- Floor of an inverter's air duct. It carries three fans that blow up, and comes out from below when they wear out.
- Datum: x from the middle, depths from the case's back, heights from the duct's lower edge, in mm.
- Fans: 80 square, 25 high, 74 g each, screw holes 71.5 apart both ways; middles at x 0 and ±120, depth 48. They pass about 32 m³/h each.
- Each fan's cable goes down through a snap bushing for a 15.9 hole, at x -60, 60 and 180, depth 68.
- The duct's sides are at x ±207. Their lips lie on the case's back, 1.5 thick, reaching in to x ±189.5 from height 0 up. The rear panel's lip starts at depth 92.
- M4 threads in the case's back: x ±52.5 and ±157.5, height -10.
- Sockets for the fans' plugs: x -45, 60 and 165, height -41. They stand 7 out of the case's back, and their nuts are 17 across.
- No 12 mm finger may reach a blade. Knocks of 10 g; damp outside air. 60,000 a year.

To come out from below, the tray must be held where a hand can reach, which is under the duct. So its front edge is folded down into a flange 20 high, with four screw holes 10 below the duct's edge. The flange is 372 wide and passes between the duct's lips with 3.5 a side. The floor behind it is 412 wide, 1 mm short of each side wall. Straight down, the flange would meet the sockets' nuts after 14 mm, and the fans have only 4 mm of room to the rear panel's lip. So, with the plugs out, the tray is lowered with its rear edge tipped up by about 10° and eased back past the sockets.

The guards are punched in the floor itself, which saves three bought grilles. Each has three rings of slots 6 wide, half of what a 12 mm finger needs, with bars of 3 between them. They open about 2,700 mm² a fan, so 32 m³/h passes at 0.0089 / 0.0027 = 3.3 m/s.

The load is small: three fans of 74 g in a 10 g knock pull with 22 N. Aluminium 5052, 1.5 mm thick, is enough and withstands damp air. One press stroke makes grilles, holes and outline, and the flange is folded afterwards.

CAD program (CadQuery, mm):

```python
"""Fan tray. The duct's floor with three grilles; the origin is under the middle fan."""

import math
import cadquery as cq


def grid(xs, heights):
    return [(x, h) for h in heights for x in xs]


def row(middle, pitch, count):
    return [middle + pitch * (k - (count - 1) / 2) for k in range(count)]


def pair(half):
    return -half, half


CLEAR = {3: 3.4, 4: 4.5, 5: 5.5, 6: 6.6, 8: 9, 10: 11}
PUNCH_R = 1
RELIEF = 1.2
BACK_Y = 163
HOOD_LOW = 166
HOOD_Y = 254

DUCT_FAN_PITCH = 71.5  # of its screws
DUCT_FAN_HOLES = grid(pair(DUCT_FAN_PITCH / 2), pair(DUCT_FAN_PITCH / 2))
TRAY_T, TRAY_HALF, TRAY_FLANGE_HALF, TRAY_FLANGE = 1.5, 206, 186, 20
TRAY_SCREWS = grid(row(0, 105, 4), [HOOD_LOW - 10])
FANS_X, FAN_Y = row(0, 120, 3), 211
GRILLE_RINGS, GRILLE_SLOT, GRILLE_SPOKE, GRILLE_SPOKES = row(27, 9, 3), 6, 3, 4
FAN_LEAD_Y = FAN_Y + 20
TRAY_BUSHINGS = grid([x + 60 for x in FANS_X], [FAN_LEAD_Y])  # each fan's plug passes its own
BUSHING_D = 15.9


def polar(r, angle):
    return r * math.cos(math.radians(angle)), r * math.sin(math.radians(angle))


def grille():
    """The slots of one fan's grille, as a tool to cut with."""
    slots = cq.Workplane("XY")
    for r in GRILLE_RINGS:
        half = math.degrees(math.asin((GRILLE_SPOKE + GRILLE_SLOT) / 2 / r))
        inner, outer = r - GRILLE_SLOT / 2, r + GRILLE_SLOT / 2
        for k in range(GRILLE_SPOKES):
            start = k * 360 / GRILLE_SPOKES + half
            end = (k + 1) * 360 / GRILLE_SPOKES - half
            mid = (start + end) / 2
            slots = (
                slots.moveTo(*polar(outer, start))
                .threePointArc(polar(outer, mid), polar(outer, end))
                .tangentArcPoint(polar(inner, end), relative=False)
                .threePointArc(polar(inner, mid), polar(inner, start))
                .tangentArcPoint(polar(outer, start), relative=False)
                .close()
            )
    return slots.extrude(TRAY_T)


wall, rear = BACK_Y - FAN_Y, HOOD_Y - FAN_Y
depth = rear - wall - 2 * TRAY_T - RELIEF

# the folded sheet, with a bend of inside radius TRAY_T
tray = (
    cq.Workplane("YZ")
    .moveTo(0, 0)
    .lineTo(0, TRAY_T)
    .lineTo(wall + 2 * TRAY_T, TRAY_T)
    .tangentArcPoint((wall, -TRAY_T), relative=False)
    .lineTo(wall, TRAY_T - TRAY_FLANGE)
    .lineTo(wall + TRAY_T, TRAY_T - TRAY_FLANGE)
    .lineTo(wall + TRAY_T, -TRAY_T)
    .tangentArcPoint((wall + 2 * TRAY_T, 0), relative=False)
    .close()
    .extrude(TRAY_FLANGE_HALF, both=True)
)
floor = cq.Workplane("XY", origin=(0, rear - depth, 0)).box(
    2 * TRAY_HALF, depth, TRAY_T, centered=(True, False, False)
)
tray = tray.union(floor)

# the edges that run through the sheet's thickness
tray = (
    tray.edges()
    .filter(lambda edge: edge.geomType() == "LINE" and round(edge.Length(), 3) == TRAY_T)
    .fillet(PUNCH_R)
)

slots = grille()
fan_screws = cq.Workplane("XY").pushPoints(DUCT_FAN_HOLES).circle(CLEAR[5] / 2).extrude(TRAY_T)
for x in FANS_X:
    tray = tray.cut(slots.translate((x, 0, 0))).cut(fan_screws.translate((x, 0, 0)))

bushings = (
    cq.Workplane("XY")
    .pushPoints([(x, y - FAN_Y) for x, y in TRAY_BUSHINGS])
    .circle(BUSHING_D / 2)
    .extrude(TRAY_T)
)
flange_screws = (
    cq.Workplane("XZ")
    .pushPoints([(x, h - HOOD_LOW) for x, h in TRAY_SCREWS])
    .circle(CLEAR[4] / 2)
    .extrude(-wall)
)
result = tray.cut(bushings).cut(flange_screws)
```
